One jaw of a cylinder gripper consists of two equal steel plates, one above the other, 60 mm apart and 6 mm thick. They turn on a common pivot, and this part makes them act as one jaw.

From the pivot, forward and outward:

- The gas cylinder bears on the plates' inner edges and never comes further out than 165 mm.
- The plates' outer edges are at about 197 to 203 mm.
- A hydraulic cylinder's eye, 34 mm across, sits between the plates at (87, 161).
- The plates' front edges slope from 245 mm forward at the inner tip, 140 mm out, to 229 mm at the outer corner, 203 mm out.
- A gas cylinder gripped off its balance point tilts with 157 N m, so one plate may be loaded up to 2.4 kN more, and the other 2.4 kN less, than without the tilt.
- The gas cylinder is hot. The joint is permanent.

Make one.

What counts is stiffness between the two plates. A flat strip, 60 mm wide to fill the gap, is welded in along both edges. It runs lengthwise just behind the gas cylinder, 180 to 186 mm out, so nothing hot touches it and the weld stays inside the plates' outline.

The length is 112 mm, from 120 to 232 mm forward. That leaves 16 mm behind it to the hydraulic eye and ends just short of the plates' front edge, which is at 233 mm where the strip's outer face meets it.

The strip passes these 2.4 kN from one plate to the other. That bends it across its thickness, with at most 2.4 × 30 = 72 N m at each weld. Over 112 × 6 mm that is 107 MPa, which S355 carries easily.

The blank is cut by laser. Two 8 mm holes lie on its centre line, where this bending is zero.

The part in build123d (millimetres):

```python
"""Jaw web, lying flat.

X runs forward from its rear end, 120 mm ahead of the pivot; Y runs from plate to plate, with 0 midway;
Z runs inward from its outer face, 186 mm out from the pivot.
"""

from build123d import *

THROUGH = 2000
WIDE_GAP = 60
JAW_WEB = (112, 6)


def corners(length, width):
    return [(x * length / 2, y * width / 2) for x, y in ((1, 1), (-1, 1), (-1, -1), (1, -1))]


def outline(*points, plane=Plane.XY):
    """A polygon; a third number rounds that corner."""
    with BuildSketch(plane) as sketch:
        Polygon(*[p[:2] for p in points], align=None)
        for x, y, radius in (p for p in points if len(p) > 2):
            fillet(sketch.vertices().sort_by_distance((x, y, 0))[0], radius)
    return sketch.sketch


def oblong(length, width, radius=0, centre=(0, 0)):
    return outline(*[(centre[0] + x, centre[1] + y, *[radius] * bool(radius)) for x, y in corners(length, width)])


def sheet(sketch, thickness, mode=Mode.ADD):
    extrude(sketch, thickness, dir=(0, 0, 1), mode=mode)


def rods(diameter, starts, way, length, mode=Mode.ADD):
    with Locations(*[Plane(start, z_dir=way).location for start in starts]):
        Cylinder(diameter / 2, length, align=(Align.CENTER, Align.CENTER, Align.MIN), mode=mode)


def holes(diameter, points, way=(0, 0, 1), depth=None):
    """Holes from these points along way, or right through."""
    rods(diameter, [Vector(*point) - Vector(way) * (0 if depth else THROUGH / 2) for point in points], way, depth or THROUGH, Mode.SUBTRACT)


with BuildPart() as part:
    sheet(oblong(JAW_WEB[0], WIDE_GAP, centre=(JAW_WEB[0] / 2, 0)), JAW_WEB[1])
    holes(8, [(50, 0), (98, 0)])

result = part.part
```
